A sprung castor under the nose of a climbing robot slides on a vertical post. This part stands over the post, guides its top and takes the spring's thrust.

Datum: the nose plate's top, on the post's axis.

- Two M6 screws come up through the plate at ±34 across the robot.
- The spring, 40 mm outside, pushes up against this part at a height of 71.5, with 1,000 to 1,830 N.
- The post's 40 mm collar and the spring move freely beneath.
- A flanged plain bush, 14 mm outside, is pressed in from below on the axis. Its body reaches up to 82.5 and its flange lies under this part.
- The plate ends 20 beyond the axis.
- It stands in the open, in spray.
- 100 a year.

The spring pushes up with 1,830 N between two screws, so the part is an arch: two legs and a crosspiece, milled from aluminium 6061.

It is 82 wide, 26 deep and 82.5 high. The window is 54 wide, which leaves 7 mm on each side of the spring, and legs 14 thick with an M6 thread, 22 deep, in each. Each screw takes 915 N.

The crosspiece is 11 mm high and weakest at the bush's 14 mm hole, where 12 mm of width is left. With the whole load at mid-span, it sees 1,830 × 68 / 4 / (12 × 11² / 6) = 129 MPa, under half the yield. The spring spreads the load, so the true figure is lower.

R6.5 in the window's corners eases the stress where legs and crosspiece meet. The outer corners are rounded to R20.

The part in CadQuery (millimetres):

```python
"""Nose bridge."""

import cadquery as cq

SIDES = (-1, 1)

LOWER_BUSH = (20, 23, 11.5, 30, 1.5)  # bore, outside, length, flange and its thickness
UPPER_BUSH = (12, 14, 12, 20, 1)
BRIDGE_SCREW_X = 34
NOSE_SPRING_FITTED = 67
POST_COLLAR = LOWER_BUSH[4] + 3
BRIDGE_UNDER = POST_COLLAR + NOSE_SPRING_FITTED
BRIDGE = (82, 26, BRIDGE_UNDER + UPPER_BUSH[2] - UPPER_BUSH[4])
BRIDGE_R = 20
BRIDGE_WINDOW = (54, 6.5)  # width, corner radius
BRIDGE_TAP = (6, 1, 22)  # diameter, pitch, depth

window = (
    cq.Workplane("XY")
    .box(BRIDGE_WINDOW[0], BRIDGE[1], BRIDGE_UNDER, centered=(True, True, False))
    .edges("|Y and >Z")
    .fillet(BRIDGE_WINDOW[1])
)

# Tapped holes up into the feet, each with a tapping drill three pitches deeper
d, pitch, depth = BRIDGE_TAP
feet = cq.Workplane("XY").pushPoints([(side * BRIDGE_SCREW_X, 0) for side in SIDES])
threads = feet.circle(d / 2).extrude(depth)
tapping_drills = feet.circle((d - pitch) / 2).extrude(depth + 3 * pitch)

# Reamed seat of the upper bush, through the top
bush_seat = (
    cq.Workplane("XY", origin=(0, 0, BRIDGE_UNDER))
    .circle(UPPER_BUSH[1] / 2)
    .extrude(BRIDGE[2] - BRIDGE_UNDER)
)

bridge = (
    cq.Workplane("XY")
    .box(*BRIDGE, centered=(True, True, False))
    .edges("|Y and >Z")
    .fillet(BRIDGE_R)
    .cut(window)
    .cut(threads)
    .cut(tapping_drills)
    .cut(bush_seat)
)

result = bridge
```
